A sand-bed rover has a box body with a flat floor. Along each long side, one piece on the floor joins floor, side wall and the end plate of a wheel pivot below.

Datum: middle of the side, on the floor's top, at the wall's inner face.

- Corner posts leave 626 mm between them.
- Wall: 4.5 mm holes at ±100 and ±250 mm, 7.5 mm up.
- Floor, 4 mm thick: 5.5 mm holes at ±45, ±70 and ±180 mm, 7.5 mm in from the wall.
- End plate under the floor: M5 threads, 13 mm deep, below the holes at ±45 and ±70 mm.
- An opening in the floor starts 17 mm in from the wall; keep clear of it.
- A wheel can lift the end plate with 510 N and push its top inward with about 2.2 kN.
- Indoors, dusty. Four a year.

The holes lie on two lines, 7.5 mm up and 7.5 mm in, so a 15 mm square bar puts both in the middle of its faces and stays 2 mm short of the floor's opening. I saw it from 6061-T6 bar and drill it in a jig.

It is 625 mm long. The 0.5 mm left at each end means that the sawn ends need no fitting to the posts.

The wall's four holes become M4 threads right through, and the floor's two at ±180 mm become M5 threads. The four over the end plate are plain 5.5 mm holes: long M5 screws pass down through bar and floor and clamp both to the plate. An M5 x 30 leaves 30 − 15 − 4 = 11 mm in its thread. The clamped faces then carry the sideways push by friction, and the bar spreads the screws' pull along the thin floor.

The part in build123d (millimetres):

```python
"""Sill. The origin is the bar's centre, 7.5 mm above the brief's datum and 7.5 mm in from the wall; x looks toward the wall, y runs along it and z is up."""

from collections import namedtuple
from build123d import *

X = Vector(1, 0, 0)
Z = Vector(0, 0, 1)
PITCH = {2.5: 0.45, 3: 0.5, 4: 0.7, 5: 0.8, 6: 1, 8: 1.25, 10: 1.5}
CLEAR = {2.5: 2.9, 3: 3.4, 4: 4.5, 5: 5.5, 6: 6.6, 8: 9}
Holes = namedtuple("Holes", "kind d points way depth blind sink pitch", defaults=(False, None, None))


def both(*values):
    return [side * v for v in values for side in (-1, 1)]


BODY_L = 660
SKIN = 2
INNER_L = BODY_L - 2 * SKIN
BAR = 15  # square bar of the frame
RAIL_PLAY = 0.5
LONG_RAIL = INNER_L - 2 * BAR - 2 * RAIL_PLAY
SIDE_SCREW_YS = both(100, 250)
FLOOR_SCREW_YS = both(180)
CASE_SCREW_YS = both(45, 70)
WALL_TAPS = Holes("tap", 4, [(BAR / 2, y, 0) for y in SIDE_SCREW_YS], -X, BAR)
SILL_HOLES = [
    WALL_TAPS,
    Holes("tap", 5, [(0, y, BAR / 2) for y in FLOOR_SCREW_YS], -Z, BAR),
    Holes("drill", CLEAR[5], [(0, y, BAR / 2) for y in CASE_SCREW_YS], -Z, BAR),
]


def core_depth(holes):
    """How deep a blind tapped hole is drilled."""
    return holes.depth + 2.5 * (holes.pitch or PITCH[holes.d])


def drills(table):
    """The solids that a table of holes takes out."""
    tools = []
    for holes in table:
        steps = [(holes.d, holes.depth), *([holes.sink] if holes.sink else [])]
        if holes.kind == "tap" and holes.blind:
            steps.append((holes.d - (holes.pitch or PITCH[holes.d]), core_depth(holes)))
        tools += [Solid.make_cylinder(d / 2, depth, Plane(p, z_dir=holes.way)) for p in holes.points for d, depth in steps]
    return tools


length = LONG_RAIL
table = SILL_HOLES

with BuildPart() as part:
    Box(BAR, length, BAR)
    add(drills(table), mode=Mode.SUBTRACT)

result = part.part
```
